Your part closes a mower's electrics box and carries its controls. It has to come off for service and keep the box to IP54; 400 a year.

Datums: x rearward from the roller axle, z from the ground, y from the middle. The side plates' inner faces are at y ±296. Their edges run level at z 556 to x 426, drop at 35° to x 509, z 498, then go straight down. Their M6 holes are at (x, z) 428, 541; 494, 495; 498, 375. The box's front wall has its face at x 345, and its floor is at z 275. Its ledges have M6 nuts at x 359, y ±92, ±274, and at z 289, y 0, ±276.

Fit a gauge (cut-out 66 × 40), a signal lamp and an emergency stop (22.3 each), a start button (19.2) and a spare 22 hole, closed by a sealing plug. The stop's guard is 66 across, and gloved hands will hit it.

Rain is the main enemy, so the cover should shed water without relying on a gasket alone. I fold it from one sheet of 1.5 mm DC01. Its front edge turns down 10 mm over the outside of the box's wall, so water running off the top can't creep in.

The sheet is 591 mm wide and leaves 0.5 mm to each side plate. Two folded tabs a side, with pressed-in M6 nuts, take the three side screws. The front lap doesn't guard the sides, so there the cover does rely on a gasket alone. I have foam tape, 6 × 6 mm, stuck under its edges. It stands 2 mm proud of them, so that the side plates squeeze it to 4.5 mm, and it runs round the bends and right up to the tabs.

At the tabs' ends the eight bend reliefs leave holes of 1.5 × 4.5 mm. Left open, they would let in rain and the 1 mm test wire, and miss IP54, so I have them filled with sealant after painting, before the cover is fitted. The four nuts at the ends of the slope's tabs sit in round ears, because M6 clinch nuts need about 8.6 mm from their centres to the edge. Ears that stopped 1 mm short of the bend would give only 7 mm, so these run right up to it and reach 9 mm. The tape is notched where it meets them.

The controls go on the 35° slope, which faces a standing user. It is 101 mm long and has a bend along each edge, and these stiffen it where the stop is struck. The stop sits 78 mm from the lamp and 77 mm from the start button, so about 30 mm stays free on each side of its guard for a glove. The gauge is at the left end and the spare hole, closed by its plug, at the right. Seven 6.6 mm holes meet the ledges' nuts.

The part in FreeCAD (millimetres):

```python
"""Rear cover."""

import math
import FreeCAD as App
import Part
from FreeCAD import Vector

HALF = 300
PLATE = 4
COVER = 1.5
INSIDE, COVER_GAP = HALF - PLATE, 0.5  # the covers' edges clear the side plates, and only their tabs touch
TAIL = 509
TOP = 556
PANEL_KNEE, PANEL_SLOPE = 426, 35
PANEL_FOOT = TOP - (TAIL - PANEL_KNEE) * math.tan(math.radians(PANEL_SLOPE))
COVER_LIP = 10  # the rear cover laps over the bulkhead
BULKHEAD_X = 345
TRAY_Z = 275
REAR_TABS = [((PANEL_KNEE, TOP), -PANEL_SLOPE, 5, 96, 22, [(10, 11), (91, 11)]),  # corner screws clear of the bends
             ((TAIL, PANEL_FOOT), -90, 100, 146, 22, [(123, 11)])]
TOP_SCREW_X, TOP_SCREWS = 359, (-274, -92, 92, 274)
BACK_SCREW_Z, BACK_SCREWS = 289, (-276, 0, 276)
CLEAR = {3: 3.4, 4: 4.5, 5: 5.5, 6: 6.6, 8: 9, 10: 11}
CLINCH = {5: (6.4, 8.7, 2), 6: (8.7, 11, 4)}  # self-clinching nuts: hole, body and its height
DISPLAY, DISPLAY_CUT = (35, -140), (66, 40)  # places are down the panel, across; the cut is across, down
SIGNAL, STOP, START, PLUG = (39, -50), (39, 28), (39, 105), (39, 181)


def outline(*points):
    """A face in the XZ plane from corners (x, z) or (x, z, radius)."""
    places = [Vector(point[0], 0, point[1]) for point in points]
    corners = []
    for k, point in enumerate(points):
        here = places[k]
        back = (places[k - 1] - here).normalize()
        on = (places[(k + 1) % len(places)] - here).normalize()
        radius = point[2] if len(point) > 2 else 0
        half = back.getAngle(on) / 2
        cut = radius / math.tan(half)
        crown = here + (back + on).normalize() * (radius / math.sin(half) - radius) if radius else None
        corners.append((here + back * cut, crown, here + on * cut))
    edges = []
    for (start, crown, end), after in zip(corners, corners[1:] + corners[:1]):
        if crown is not None:
            edges.append(Part.Arc(start, crown, end).toShape())
        edges.append(Part.LineSegment(end, after[0]).toShape())
    return Part.Face(Part.Wire(edges))


def folded(thickness, *points):
    """The section of a bent sheet that lies to the right of a line of corners (x, z, inside radius)."""
    ways = [Vector(b[0] - a[0], 0, b[1] - a[1]).normalize() for a, b in zip(points, points[1:])]
    near, far = [], []
    for point, a, b in zip(points, ways[:1] + ways, ways + ways[-1:]):
        shift = Vector(a.z + b.z, 0, -a.x - b.x) * (thickness / (1 + a.dot(b)))
        radii = (0, 0)
        if len(point) > 2:
            radii = (point[2], point[2] + thickness)
            if a.x * b.z - a.z * b.x < 0:
                radii = radii[::-1]
        near.append((point[0], point[1], radii[0]))
        far.append((point[0] + shift.x, point[1] + shift.z, radii[1]))
    return outline(*near, *far[::-1])


def along(start, angle, distance, across):
    """The matrix to a point so far along a cover's face; x runs on along the face, and z points out of the cover."""
    c, s = math.cos(math.radians(angle)), math.sin(math.radians(angle))
    point = Vector(start[0] + distance * c, across, start[1] + distance * s)
    return App.Placement(point, App.Rotation(Vector(0, 1, 0), -angle)).toMatrix()


def panel(down, across):
    """The matrix to a point on the sloping control panel; its x points down the slope."""
    return along((PANEL_KNEE, TOP), -PANEL_SLOPE, down, across)


def side_tabs(start, angle, begin, end, depth, screws):
    """Tabs folded in along a cover's left and right edges: the notches that they need, and the tabs."""
    edge = along(start, angle, begin, -INSIDE)
    length, bend = end - begin, 2 * COVER

    notch = [Part.makeBox(length, bend, COVER, Vector(0, 0, -COVER))]
    for x in (-COVER, length):  # bend reliefs, filled with sealant after painting
        straight = bend + COVER / 2
        notch.append(Part.makeBox(COVER, straight, COVER, Vector(x, 0, -COVER)))
        notch.append(Part.makeCylinder(COVER / 2, COVER, Vector(x + COVER / 2, straight, -COVER), Vector(0, 0, 1), 180))
    notch = notch[0].multiFuse(notch[1:])

    tab = Part.makeBox(length, COVER, depth - bend, Vector(0, 0, -depth))
    tab = tab.makeFillet(4, [e for e in tab.Edges
                             if abs(e.CenterOfMass.z + depth) < 1e-6 and abs(e.Length - COVER) < 1e-6])
    holes = []
    for far, deep in screws:
        centre = Vector(far - begin, 0, -deep)
        if min(far - begin, end - far) < 8:
            # an ear round a screw at the tab's end: M6 clinch nuts need 8.6 to the edge
            ear = Part.makeCylinder(min(10, deep - bend + 1), COVER, centre, Vector(0, 1, 0))
            tab = tab.fuse(ear.rotated(centre, Vector(0, 1, 0), 90))  # its seam lies inside the tab
        holes.append(Part.makeCylinder(CLINCH[6][0] / 2, COVER, centre, Vector(0, 1, 0)))
    holes.append(Part.makeBox(length, COVER, bend, Vector(0, 0, -bend)))  # the ears stop at the bend
    tab = tab.cut(holes)
    fold = Part.makePlane(length, COVER, Vector(0, 0, -bend)).revolve(Vector(0, bend, -bend), Vector(-1, 0, 0), 90)
    tab = tab.fuse(fold).removeSplitter()

    middle = Vector(0, INSIDE, 0)  # of the cover, seen from its left edge
    notches, tabs = [[shape.transformed(edge), shape.mirror(middle, Vector(0, 1, 0)).transformed(edge)]
                     for shape in (notch, tab)]
    return notches, tabs


lip = BULKHEAD_X - COVER_GAP - COVER
width = 2 * (INSIDE - COVER_GAP)
section = folded(COVER, (lip, TOP - COVER_LIP), (lip, TOP, COVER), (PANEL_KNEE, TOP, COVER), (TAIL, PANEL_FOOT, COVER), (TAIL, TRAY_Z + 1))
section.translate(Vector(0, -width / 2, 0))
cover = section.extrude(Vector(0, width, 0))

for notches, tabs in [side_tabs(*row) for row in REAR_TABS]:
    cover = cover.cut(notches).fuse(tabs)

across, down = DISPLAY_CUT
cuts = [Part.makeBox(down, across, COVER, Vector(-down / 2, -across / 2, -COVER)).transformed(panel(*DISPLAY))]
for place, diameter in ((SIGNAL, 22.3), (STOP, 22.3), (START, 19.2), (PLUG, 22)):  # 22.3: IEC 60947-5-1 mounting hole
    cuts.append(Part.makeCylinder(diameter / 2, COVER, Vector(0, 0, -COVER)).transformed(panel(*place)))
for y in TOP_SCREWS:
    cuts.append(Part.makeCylinder(CLEAR[6] / 2, COVER, Vector(TOP_SCREW_X, y, TOP - COVER)))
for y in BACK_SCREWS:
    cuts.append(Part.makeCylinder(CLEAR[6] / 2, COVER, Vector(TAIL - COVER, y, BACK_SCREW_Z), Vector(1, 0, 0)))

result = cover.cut(cuts).removeSplitter()
Part.show(result)
```
